- Keeps a key-driven pinion from sliding out through the rim of a lathe chuck, while letting it turn.
- Datum: the chuck's rear face, which a back plate covers, so nothing may stand out of it.
- Hole in the housing: M8 × 1.25 thread to depth 18, then 6.8 drilled to 45 with a 140° point.
- The pinion's axis crosses at depth 26, 17 mm to the side of the hole. Its 33.95 journal has a half-round groove, 6.8 wide, in line with the hole.
- Outward thrust is 1.2 kN at the hardest pull on the key.
- It must not work loose at 2,000 r/min, and fitters remove it with common tools.
- 18,000 a year.

At 18,000 a year a small stepped pin is best headed from wire, with the thread rolled on. That rules out undercuts, so the diameters only step down: M8 thread, then a 6.5 pin. 23MnB4 heads well and hardens afterwards.

- **Pin:** half of it lies in the pinion's groove. With 6.5 in 6.8 the pinion turns freely and has 0.3 of end play. The pin reaches about 9 mm into solid housing beyond the journal, so it is held on both sides: 1,200 / (2 × 33 mm²) = 18 MPa in shear.
- **Length:** 44 mm. Tightened down, the tip seats on the hole's conical floor and locks the thread, with the head end 1.3 below the rear face.
- **Thread:** 12 mm long, with a tapered lead into the pin.
- **Drive:** a slot 1.2 wide and 2.5 deep. A head would have no room under the back plate.

The part in build123d (millimetres):

```python
"""Retainer. z = 0 is the slotted end, 1.3 inside the chuck's rear face; z runs into the hole."""

from build123d import *

RETAINER_TAP = (8, 18, 6.8, 45)
RETAINER_L = 44
RETAINER_THREAD_L = 12
RETAINER_PIN_D = 6.5
DRIVER_SLOT_W = 1.2
DRIVER_SLOT_H = 2.5
UP = (Align.CENTER, Align.CENTER, Align.MIN)


def turned(section):
    """A solid of revolution about z, from (radius, height) corners."""
    with BuildPart() as solid:
        with BuildSketch(Plane.XZ):
            Polygon(*section, align=None)
        revolve(axis=Axis.Z)
    return solid.part


thread, pin = RETAINER_TAP[0] / 2, RETAINER_PIN_D / 2
lead = thread - pin
with BuildPart() as retainer:
    add(turned([
        (0, 0), (thread, 0), (thread, RETAINER_THREAD_L), (pin, RETAINER_THREAD_L + lead),
        (pin, RETAINER_L - lead), (pin - lead, RETAINER_L), (0, RETAINER_L)]))
    Box(2 * thread, DRIVER_SLOT_W, DRIVER_SLOT_H, align=UP, mode=Mode.SUBTRACT)

result = retainer.part
```
